- Three of these locate and carry a reticle pod on the deck of a manual opener, and drain its static charge into the deck.
- Deck: aluminium, 6 mm thick, with a bare hole of Ø6 through it.
- The pod's underside must rest 2 mm above the deck. Round each pin it has an opening 7.5 mm wide and 9.5 mm long, with a 0.5 mm chamfer.
- Above that opening, a slot 6.5 mm wide centres the pod on the pin. It ends 11 mm above the pod's underside.
- Port standard: nose Ø6.35, reaching 10 mm above the pod's underside.
- Load: a full pod of 46 N, set down by hand, perhaps on one pin first.
- Clean room; wiped with isopropanol. 300 a year.

One turned piece does three jobs: press fit, seat and nose. I use 303 stainless, because it turns cleanly and needs no coating, which would block the charge. The shank is turned first and then held in the collet, so that nose and collar run true to it.

The shank is 0.03 mm over the 6 mm hole and 5.5 mm long, so it stays inside the deck; a 0.3 mm chamfer starts it. The collar is 2 mm high, which sets the pod's height. At Ø12 it reaches past the chamfer of the 7.5 × 9.5 mm opening on every side, by 0.75 mm at the narrowest. The nose has 0.15 mm of play in its slot, and a 3 mm radius leaves almost no flat on top, so a pod that comes down off centre slides into place.

CAD program (CadQuery, mm):

```python
"""Registration pin."""

import cadquery as cq

SEAT_H = 2  # the pod's underside stands this far over the deck
REG_D, REG_H, REG_NOSE, REG_COLLAR, REG_SHANK, REG_IN = 6.35, 10, 3, 12, 6, 5.5  # 150 mm SMIF port: noses of 1/4 inch, 10 over their collars
PRESS_LEAD = 0.3
PRESS = 0.03

result = (
    cq.Workplane("XY")
    .circle((REG_SHANK + PRESS) / 2)
    .extrude(-REG_IN)
    .faces("<Z")
    .edges()
    .chamfer(PRESS_LEAD)
    .union(cq.Workplane("XY").circle(REG_COLLAR / 2).extrude(SEAT_H))
    .union(cq.Workplane("XY").circle(REG_D / 2).extrude(SEAT_H + REG_H))
    .faces(">Z")
    .edges()
    .fillet(REG_NOSE)
)
```
